- Job: a stiff cross member for a slope mower. Two lie across the cutting deck, before and behind the engine; one ties the frame's sides and carries the control box.
- Datum: the machine's centre plane.
- On the deck: it rests on a flat 3 mm plate, 578 wide. The deck hangs from points 251.5 to each side. The frame's walls stand at 296, and the deck sways up to 5 towards them.
- In the frame: its top meets the undersides of two flanges, which reach from 270 to 296 on each side, and the box's floor between them.
- Load: the two deck beams share an engine of 16 kg, which shakes at 25 and 50 Hz.
- Outdoors, in wet grass.
- 1,500 a year.

Stiffness decides this part, since the beam must not resonate with the engine at 50 Hz. I take 30 x 30 x 2 square tube in S235. Over the 503 mm between the hanging points its stiffness is 48EI/L³, about 2,200 N/mm. With half the engine, 8 kg, at mid-span that gives some 80 Hz.

A length of 578 mm matches the deck plate and leaves 7 mm to each wall, more than the sway. In the frame the same length still reaches 19 mm under each flange, enough for a weld. So one length serves all three places.

The tube is sawn square, with no holes, then welded and powder-coated. Its flat faces lie fully against the deck plate and under the box's floor.

The model, in build123d:

```python
"""Crossbeam."""

from build123d import *

HALF_WIDTH, PLATE_T = 300, 4
TUBE, TUBE_WALL, TUBE_R = 30, 2, 3
DECK_GAP = 7  # to each side plate, as the deck sways downhill on its cranks
DECK_Y = HALF_WIDTH - PLATE_T - DECK_GAP
CROSSBEAM_L = 2 * DECK_Y


def tube_section():
    with BuildSketch(mode=Mode.PRIVATE) as section:
        RectangleRounded(TUBE, TUBE, TUBE_R)
        RectangleRounded(TUBE - 2 * TUBE_WALL, TUBE - 2 * TUBE_WALL, TUBE_R - TUBE_WALL, mode=Mode.SUBTRACT)
    return section.sketch


with BuildPart() as part:
    extrude(tube_section(), CROSSBEAM_L / 2, both=True)

result = part.part
```
